In a track tensioner, one plate joins the sliding tube to the two arms that hold the idler. Take the tube's axis as the origin, y across and z up. The tube, 40 square, butts on the rear. The arms butt on the front, 60 high about z 2, between y 43.5 and 51.5 on each side. An M12 screw pushes on the rear at z 48 with up to 4.6 kN.

A kerb lifts the idler with 3.3 kN, 110 in front of the plate. The track's belt runs below at z −107 and above at z 110. Its guide horns stand 32 high and reach y ±28. The lower run can lift by 40 over a stone; the horns must then pass free and not stray sideways.

We make 400 a year.

S235 plate, 10 mm thick, laser cut and tumbled, can be welded to both tube and arms. It is 112 wide, which leaves 4.5 mm outside each arm for a weld, and 116 high. The top edge lies 10 above the screw's axis, so the tip bears fully.

A notch 68 wide and 30 high, open at the bottom, takes the horns when the track lifts. The legs beside it then flank the horns, about 7 mm clear, and keep the track in line.

The kerb twists the plate between arm and tube with 3.3 / 2 × 110 = 180 N m. The notch leaves 86 × 10 there, so the shear is about 68 MPa. Half the screw's push on a lever of 27 mm adds some 44 MPa of bending, which makes about 125 MPa in all. All corners are rounded to 6.

The part in CadQuery (millimetres):

```python
"""Fork plate. X runs across and Y up from the tube's axis; Z = 0 is the rear face, on which the tube butts."""

import cadquery as cq

FORK_PLATE_T = 10
FORK_PLATE_W = 112
FORK_PLATE_Z = (76, 192)  # lower and upper edge above the ground; the tube's axis lies at 134
FORK_NOTCH = (68, 30)  # the horns rise into it over a stone


half, high, gap = FORK_PLATE_W / 2, (FORK_PLATE_Z[1] - FORK_PLATE_Z[0]) / 2, FORK_NOTCH[0] / 2
side = [(gap, FORK_NOTCH[1] - high), (gap, -high), (half, -high), (half, high)]

result = (
    cq.Workplane("XY")
    .polyline(side + [(-x, y) for x, y in reversed(side)])
    .close()
    .extrude(FORK_PLATE_T)
    .edges("|Z")
    .fillet(6)
)
```
